Scissor lift, upper fixed pivot. The outer link swings here on an 8 mm shoulder screw, and something must fill the space between it and the fixed cheek.

- Elsewhere in the lift an inner link, 6 mm thick, runs in that space; washers hold it 1.2 mm off the cheek and 1.2 mm off the outer link. The outer link has to stay parallel to the cheek.
- A disc spring presses the link inward with 220 N, so that the lift can't rack.
- The link turns about 39 degrees for each full stroke, greased, on steel faces.
- The link is 32 mm wide round the pivot. The cheek ends 10 mm below the pivot's axis, and reaches 13 mm or more on the other sides.

Two in each lift, 400 a year.

The inner link and its two gaps give the length: 6 + 2 x 1.2 = 8.4 mm. Any other length would set the link askew.

One thick ring does the work of spacer and thrust washer together. I turn it from phosphor bronze, since the steel link rubs on its end face for as long as the lift is in use. The bore is 8.1 mm, free on the screw.

The outside is 22 mm, well inside the link's 32. A wide face is what resists racking: the spring's 220 N at a radius of 11 mm holds 2.4 N m before the link can tilt. Below the pivot the ring overhangs the cheek by 1 mm, so over that edge the lever is 10 mm and the hold 2.2 N m. The 329 mm² of face carry only 0.67 MPa, so greased wear stays slow. Drilled, faced and parted off, it needs no second operation.

CAD program (CadQuery, mm):

```python
"""Pivot spacer."""

import cadquery as cq

link_t = 6
cheek_y = 34
link_play = 1.2
thrust_d = 22

inner_y = cheek_y + link_play
outer_y = inner_y + link_t + link_play


def make_pivot_spacer():
    return (
        cq.Workplane("XY")
        .circle(thrust_d / 2)
        .circle(4.05)
        .extrude(outer_y - cheek_y)
    )


result = make_pivot_spacer()
```
